The dark face panel of a toy robot, with eyes that light up. Datum: the middle of the lower edge of its opening in the head; x sideways, z up.

- Opening, half of it, at the skin: (0, 0), (9.8, 0.2), (11.8, 11.2), (4.9, 14.9), (2.8, 13.8). From the second on, these corners are rounded by 3.3, 2.5, 1.6 and 0.9 mm. The head's shell is 2 mm thick there and curves both ways.
- A milky lens lies behind, kept forward by posts that end 0.05 mm behind it. Its raised nose must show as two slanting eyes joined by a thin line. Half the nose: (3.4, 7.7), (6, 8.3), (9.5, 11.1), (5.8, 10.5), (3.2, 8.7); its outer tip is rounded by 0.25 mm.
- No lamplight may show anywhere else in the panel.
- Nothing that holds it may show.
- It must not be possible to pull it out from the front.
- 100,000 a year.

Light has to come through the eyes only, so the panel is black ABS, 2.7 mm thick, with one opening for both eyes. Printing a mask on a clear panel would add a step, and the print could wear.

The outside copies the head's curve and lies 0.6 mm under the surface round it, with a gap of about 0.2 mm all round. A rim 0.7 mm wider than the opening lies behind the head's wall, so the visor can only go in from inside. The lens then stands 0.08 mm behind its back and keeps it there, with about 0.2 mm of play in all.

The visor reaches back to y = -4.5 for the sake of its upper outer corners, where the head's inner wall lies furthest back. If it ended at y = -7.4, the rim would be missing for about 7 mm round each of them. The gap there would be open to the lit inside of the head, and a line of lamplight could show. At y = -4.5 the rim stands out about 0.2 mm from the visor's side in the middle of each corner. That only just spans the gap round the visor and leaves no lap behind the wall, so a speck of lamplight could still show there if the visor sits off centre. It can hardly go further: the bead inside the head's wall, which carries the lip of its seam, is less than 0.1 mm away. Before the moulds are made, that lip and its bead must be interrupted at these two corners, and the visor must reach back to y = -3.5 there; the rim then laps about 0.25 mm.

The eye opening is about 0.1 mm larger than the lens's nose all round. The line between the eyes is little more than 1 mm high, and it joins both eyes in one hole, so a single piece of lens can fill it. The back is domed like the front, which keeps the thickness even and avoids sink marks on a glossy black face.

The model, in CadQuery:

```python
"""Visor, in the whole toy's frame: x sideways, z up from the floor, its face toward -y.
The middle of the opening's lower edge lies at x = 0, z = 188.1.
HEAD_ROWS is the head without the plate round the opening, which stands 0.5 proud of it."""

import math
import cadquery as cq


def flipped(corners):
    return [(-u, *rest) for u, *rest in reversed(corners)]


def both(corners):
    """A symmetric outline, or set of places, from its half at +u."""
    return [*corners, *flipped([c for c in corners if c[0]])]


WALL = 1.5
DRAFT = 1.5  # degrees on outer walls
PIN_DRAFT = 0.6  # degrees on the visor's edges and the eye opening
FAR = 40  # half of it reaches from the head's middle past its face
# (z, half width, front, back, fullness: 0.55 an ellipse, 1 nearly square)
HEAD_ROWS = ((176.3, 9.8, -10.5, 9.8, 0.58), (178.3, 12.4, -13.4, 12, 0.58), (183, 14.2, -15.3, 14.8, 0.6), (190, 14.8, -16, 16.3, 0.6),
             (197, 14.3, -15.2, 15.6, 0.6), (202, 12.5, -12.8, 13.2, 0.58), (205.8, 9, -9, 9.5, 0.56), (208, 3.6, -3.6, 4, 0.55))
VISOR = ((0, 188.2), (9.7, 188.4, 3.2), (11.7, 199.3, 2.4), (4.9, 202.9, 1.5), (2.8, 201.8, 1))
VISOR_SUNK, VISOR_BACK, VISOR_FLANGE, VISOR_FROM = 0.1, 2.8, 0.9, -4.5  # so far back, the rim just reaches the edge of the head's opening at the upper corners too
EYE = ((3.4, 195.8), (6, 196.4), (9.5, 199.2, 0.25), (5.8, 198.6), (3.2, 196.8))  # the line between the eyes is 1 wide


def slope(degrees):
    return math.tan(math.radians(degrees))


def outline(corners, y, grow=0):
    """A closed outline square to y through counterclockwise corners (x, z) or (x, z, radius), moved outward by grow."""
    spots = [cq.Vector(*c[:2]) for c in corners]
    runs = []
    for k, corner in enumerate(corners):
        come = (spots[k] - spots[k - 1]).normalized()
        go = (spots[(k + 1) % len(spots)] - spots[k]).normalized()
        out = cq.Vector(come.y + go.y, -come.x - go.x) * (1 / (1 + come.dot(go)))
        tip, convex = spots[k] + out * grow, math.copysign(1, come.cross(go).z)
        if len(corner) > 2:
            radius = max(corner[2] + grow * convex, 0.2)
            back = radius * math.sqrt((1 - come.dot(go)) / (1 + come.dot(go)))
            runs.append([tip - come * back, tip - (out - out.normalized()) * (radius * convex), tip + go * back])
        else:
            runs.append([tip])
    start = runs[0][0]
    sketch = cq.Workplane("XZ", origin=(0, y, 0)).moveTo(start.x, start.y)
    for run in runs[1:]:
        sketch = sketch.lineTo(run[0].x, run[0].y)
        if len(run) > 1:
            sketch = sketch.threePointArc((run[1].x, run[1].y), (run[2].x, run[2].y))
    return sketch.close().val()


def prism(corners, start, end, draft, grow=0):
    """The outline drawn along y; it narrows from start to end by the draft."""
    narrowed = grow - abs(end - start) * slope(draft)
    solid = cq.Solid.makeLoft([outline(corners, start, grow), outline(corners, end, narrowed)], True)
    return cq.Workplane(obj=solid)


def even(rows, count):
    """That many rows at even steps, on curves that pass through the given rows and never overshoot them."""
    steps = [math.hypot(b[0] - a[0], max(abs(v - u) for u, v in zip(a[1:4], b[1:4]))) for a, b in zip(rows, rows[1:])]
    rates = [[(v - u) / h for u, v in zip(a, b)] for a, b, h in zip(rows, rows[1:], steps)]
    slopes = [rates[0], *([2 * p * q / (p + q) if p * q > 0 else 0 for p, q in zip(a, b)] for a, b in zip(rates, rates[1:])), rates[-1]]
    starts, out = [sum(steps[:k]) for k in range(len(rows))], []
    for i in range(count):
        run = i * starts[-1] / (count - 1)
        k = min(sum(s <= run for s in starts), len(steps)) - 1
        t, h = (run - starts[k]) / steps[k], steps[k]
        out.append([(1 + 2 * t) * (1 - t) ** 2 * a + t * (1 - t) ** 2 * h * p + t * t * (3 - 2 * t) * b + t * t * (t - 1) * h * q
                    for a, b, p, q in zip(rows[k], rows[k + 1], slopes[k], slopes[k + 1])])
    return out


def sunk(rows, depth):
    """Rows (z, half width, front, fullness) of the surface that lies depth under the given one."""
    fine, first, last = even(rows, 400), rows[0][0], rows[-1][0]
    out = []
    for row in even(rows, max(round((last - first) / 2.4), 3 * len(rows) // 2)):
        z = first + depth + (row[0] - first) * (last - first - 2 * depth) / (last - first)
        # as far as a ball of that radius can roll inside
        near = [(r, math.sqrt(depth**2 - (r[0] - z) ** 2)) for r in fine if abs(r[0] - z) < depth]
        half = min(r[1] - reach for r, reach in near)
        front = -min(-r[2] - reach for r, reach in near)
        out.append((z, half, front, row[4]))
    return out


def head_body(depth):
    """The front half of the head, the surface that far under the skin, with draft all round."""
    rows, sections = sunk(HEAD_ROWS, depth), []
    for k, (z, half, front, fullness) in enumerate(rows):
        tilt = slope(DRAFT) * (1 - 2 * k / (len(rows) - 1)) ** 3
        lean = min(slope(DRAFT) * fullness * abs(front), (1 - fullness) * half)
        poles = [(half, 0), (half - lean, fullness * front), (fullness * half, front), (0, front)]
        right = [cq.Vector(x, y, z + tilt * abs(y)) for x, y in poles]
        left = [cq.Vector(-p.x, p.y, p.z) for p in reversed(right)]
        sections.append(cq.Wire.assembleEdges([
            cq.Edge.makeBezier(right),
            cq.Edge.makeBezier(left),
            cq.Edge.makeLine(left[-1], right[0]),
        ]))
    return cq.Workplane(obj=cq.Solid.makeLoft(sections))


def visor_outside():
    plate = head_body(VISOR_SUNK).intersect(prism(both(VISOR), VISOR_FROM, -FAR / 2, PIN_DRAFT))
    flange = head_body(WALL + 0.08).intersect(prism(both(VISOR), VISOR_FROM, -FAR / 2, PIN_DRAFT, VISOR_FLANGE))
    return plate.union(flange)


outside = visor_outside()
eyes = prism(both(EYE), VISOR_FROM, -FAR / 2, PIN_DRAFT, 0.19)

result = outside.cut(head_body(VISOR_BACK)).cut(eyes)
```
